This is the deck from which a walking robot's six legs and its electronics hang; 300 are needed a year, for dry rooms. Measured from its centre, x across and y along, the legs turn about (±50, ±85) and (±69, 0). Each is driven through a disc below the deck with a 9.4 mm hub and M2 holes on a 14.5 mm circle, and must line up with a bearing 50 mm beneath. A 6.5 mm cable sleeve dives through 18.5 mm inboard of each axis (corner legs: at 32°). M3 points are: pillars (±30, ±36), computer case (±24, -24) and (±12, 28), circuit board (±21, 14) and (±21, 68). A 3.2 mm supply lead comes up at (36.5, -6). A stop button with a 12 mm thread must take an 80 mm wide palm at 50 N; the nearest fixed obstacle, a USB hub, ends at y = 71. The far legs can swing forward to 67° from the x direction; their brackets and raised knee servos, taller than the button, reach 24 mm to the side of a line along the leg through its axis.

Nearly everything here is a hole in a flat sheet, so I laser-cut 2.28 mm aluminium 5052. The six hub seats are then reamed to 9.5 mm in a jig, because they set the legs over their bearings.

The button needs half a palm, 40 mm, clear of the hub's face at y = 71 and of the far legs. At y = 112 it would clear the hub, but a far leg at full swing would leave 50 x sin 67° + 27 x cos 67° - 24 = 33 mm beside the button's axis, 7 mm too little, and could hold a palm off the button. So I put it at y = 131, which leaves 50 x sin 67° + 46 x cos 67° - 24 = 40 mm, on a tongue that ends in a pad of 11 mm radius round a 12.3 mm hole. The harness's designer is asked to make the button's two wires 19 mm longer than y = 112 would need.

A 50 N blow bends the deck most at the tongue's root, 52 mm away: 50 x 52 / (32 x 2.28² / 6) = 94 MPa, well under the sheet's yield of about 190 MPa. Across the far pillar holes, 95 mm away, it makes 50 x 95 / (61 x 2.28² / 6) = 90 MPa.

The case and circuit board fix to 4.2 mm holes for pressed-in nuts and stand-offs, so no loose nut has to be held between crowded plates. Slots of 10.5 x 7.5 mm pass the cable sleeves and point along each leg's mid position. The supply lead uses one of two 24 x 4 mm side slots.

The part in build123d (millimetres):

```python
"""Top plate."""

import math
from collections import namedtuple
from build123d import *

CORNER_X, CORNER_Y, MIDDLE_X = 50, 85, 69  # swing axes
COXA, THIGH_L = 27, 76  # swing axis to lift axis, lift axis to knee
SWING_Z, LIFT_Z = 72, 63  # seat of the swing servos' ears; lift axes
LIFT_SEAT = 3  # the lift and knee servos' ears lie this far ahead of the swing axis
SPLAY = 32
POSE = [("near right", 1, -1, -25, 21), ("middle right", 1, 0, 1, 20), ("far right", 1, 1, 31, 20),
        ("near left", -1, -1, -31, 24), ("middle left", -1, 0, 6, 18), ("far left", -1, 1, 34, 20)]
HORN_FACE = 16.5
HORN_PCD = 14.5
M2_CLEAR = 2.2
SPARE_HOLE = 1.5
M3_CLEAR = 3.4
HUB_SEAT = 9.5  # reamed in the deck: it pilots a swing horn's hub over the bearing below
CLINCH_HOLE = 4.2  # for M3 self-clinching nuts and stand-offs
PLATE = 2.28
LOBE_R, END_Y, WAIST_X = 12, 79, 34
WAIST_CORNERS = ((17, 22), (58, 30))  # y and radius of the two turns of each waist
PILLARS = [(i * 30, j * 36) for i in (-1, 1) for j in (-1, 1)]
SLEEVE_IN = 18.5
SLEEVE_SLOT = (10.5, 7.5)
SIDE_SLOT_X, SIDE_SLOT = 36.5, (24, 4)
STOP_AT, STOP_PAD, STOP_ROOT, STOP_BLEND = (0, 131), 11, 16, 6  # the stop button stands on a tongue at the deck's far end, 40 from a far leg at full swing and 60 from the USB hub: a palm lands on it
TOE, TOE_R = (-8.5, -107.5), 2
CAP_WALL = 1.3
CASE_SCREWS = [(i * x, y) for i in (-1, 1) for x, y in ((24, -24), (12, 28))]
STOP_THREAD = (12, 9)
CONTROLLER_AT = (0, 41)
CONTROLLER_HOLES = [(i * 21, j * 27) for i in (-1, 1) for j in (-1, 1)]
UP = Vector(0, 0, 1)


def polar(r, degrees):
    return Vector(r * math.cos(math.radians(degrees)), r * math.sin(math.radians(degrees)))


def touch(centre, r, point, way):
    """Where a line from point touches the circle; way 1 lies anticlockwise of the point, seen from the centre."""
    d = Vector(point[:2]) - Vector(centre)
    p = Vector(centre) + polar(r, math.degrees(math.atan2(d.Y, d.X) + way * math.acos(r / d.length)))
    return p.X, p.Y


def rounded(corners):
    """A face through corners (x, y) or (x, y, radius)."""
    with BuildSketch(mode=Mode.PRIVATE) as outline:
        with BuildLine():
            Polyline(*[c[:2] for c in corners], close=True)
        make_face()
        for x, y, r in (c for c in corners if len(c) == 3):
            fillet(outline.vertices().sort_by_distance((x, y, 0))[0], r)
    face = outline.face()
    return face if face.normal_at().Z > 0 else -face


def horn_holes(hub):
    """The hub's hole, two screw holes along x and two spare holes."""
    with BuildSketch(mode=Mode.PRIVATE) as holes:
        Circle(hub / 2)
        with PolarLocations(HORN_PCD / 2, 2):
            Circle(M2_CLEAR / 2)
        with PolarLocations(HORN_PCD / 2, 2, start_angle=90):
            Circle(SPARE_HOLE / 2)
    return holes.sketch


Leg = namedtuple("Leg", "name side row swing lift lean axis out back seats thigh shin")


def place_leg(name, side, row, swing, lean):
    axis = Vector(side * (CORNER_X if row else MIDDLE_X), row * CORNER_Y, 0)
    c, s = tuple(polar(1, swing))[:2]
    out, back = Vector(side * c, s, 0), Vector(-side * s, c, 0)
    slope = lambda degrees: out * polar(1, degrees).X + UP * polar(1, degrees).Y
    toe_drop = -Vector(TOE).rotate(Axis.Z, lean).Y + TOE_R + CAP_WALL
    lift = math.degrees(math.asin((toe_drop - LIFT_Z) / THIGH_L))  # sets the foot on the floor
    hip = axis + out * COXA - back * LIFT_SEAT + UP * LIFT_Z
    knee = hip + slope(lift) * THIGH_L
    seats = [Plane(axis + UP * SWING_Z, back, UP), Plane(hip, UP, -back), Plane(knee, slope(lean + 90), -back)]
    flip = PLATE * (side < 0)  # a left leg's plates are the right leg's, turned over
    thigh = Plane(hip - back * (HORN_FACE + flip), slope(lift), -back * side)
    shin = Plane(knee + back * (PLATE - flip), slope(lean), -back * side)
    return Leg(name, side, row, swing, lift, lean, axis, out, back, seats, thigh, shin)


LEGS = [place_leg(*pose) for pose in POSE]
AXES = [(leg.axis.X, leg.axis.Y) for leg in LEGS]


def inward(leg):
    """From a swing axis along its lobe toward the body."""
    return Vector(-leg.side * polar(1, SPLAY * leg.row).X, -polar(1, SPLAY * leg.row).Y, 0)


def body_outline():
    """Six lobes, a waist between each two, and a hollow arc at each end."""
    corner, middle = (CORNER_X, CORNER_Y), (MIDDLE_X, 0)
    inner, outer = [(WAIST_X, y, r) for y, r in WAIST_CORNERS]
    rise = CORNER_Y - END_Y
    end_r = (CORNER_X ** 2 + rise ** 2 - LOBE_R ** 2) / (2 * (LOBE_R + rise))
    end_centre = Vector(0, END_Y + end_r)
    meet = Vector(corner) + (end_centre - Vector(corner)).normalized() * LOBE_R
    with BuildSketch(mode=Mode.PRIVATE) as outline:
        add(rounded([(0, 0), middle, touch(middle, LOBE_R, inner, -1), inner, outer, touch(corner, LOBE_R, outer, 1), corner, (meet.X, meet.Y), (0, meet.Y)]))
        with Locations(end_centre):
            Circle(end_r, mode=Mode.SUBTRACT)
        with Locations(corner, middle):
            Circle(LOBE_R)
        mirror(about=Plane.XZ)
        mirror(about=Plane.YZ)
    return outline.sketch


CONTROLLER_SCREWS = [(CONTROLLER_AT[0] + x, CONTROLLER_AT[1] + y) for x, y in CONTROLLER_HOLES]

outline, holes = body_outline(), horn_holes(HUB_SEAT)
left, right = [(i * STOP_ROOT, END_Y) for i in (-1, 1)]
tongue = rounded([left, right, touch(STOP_AT, STOP_PAD, right, 1), STOP_AT, touch(STOP_AT, STOP_PAD, left, -1)])
with BuildPart() as plate:
    with BuildSketch() as deck:
        add(outline)
        add(tongue)
        with Locations(STOP_AT):
            Circle(STOP_PAD)
        fillet(deck.vertices().sort_by_distance((0, END_Y, 0))[:2], STOP_BLEND)
        with Locations(STOP_AT):
            Circle(STOP_THREAD[0] / 2 + 0.15, mode=Mode.SUBTRACT)
        with Locations(*AXES):
            add(holes, mode=Mode.SUBTRACT)
        for leg in LEGS:  # the sleeves dive through these
            with Locations(leg.axis + inward(leg) * SLEEVE_IN):
                SlotOverall(*SLEEVE_SLOT, rotation=leg.side * leg.row * SPLAY, mode=Mode.SUBTRACT)
        with GridLocations(2 * SIDE_SLOT_X, 0, 2, 1):
            SlotOverall(*SIDE_SLOT, rotation=90, mode=Mode.SUBTRACT)
    extrude(amount=PLATE)
    with Locations(*PILLARS):
        Hole(M3_CLEAR / 2)
    with Locations(*CASE_SCREWS, *CONTROLLER_SCREWS):
        Hole(CLINCH_HOLE / 2)

result = plate.part
```
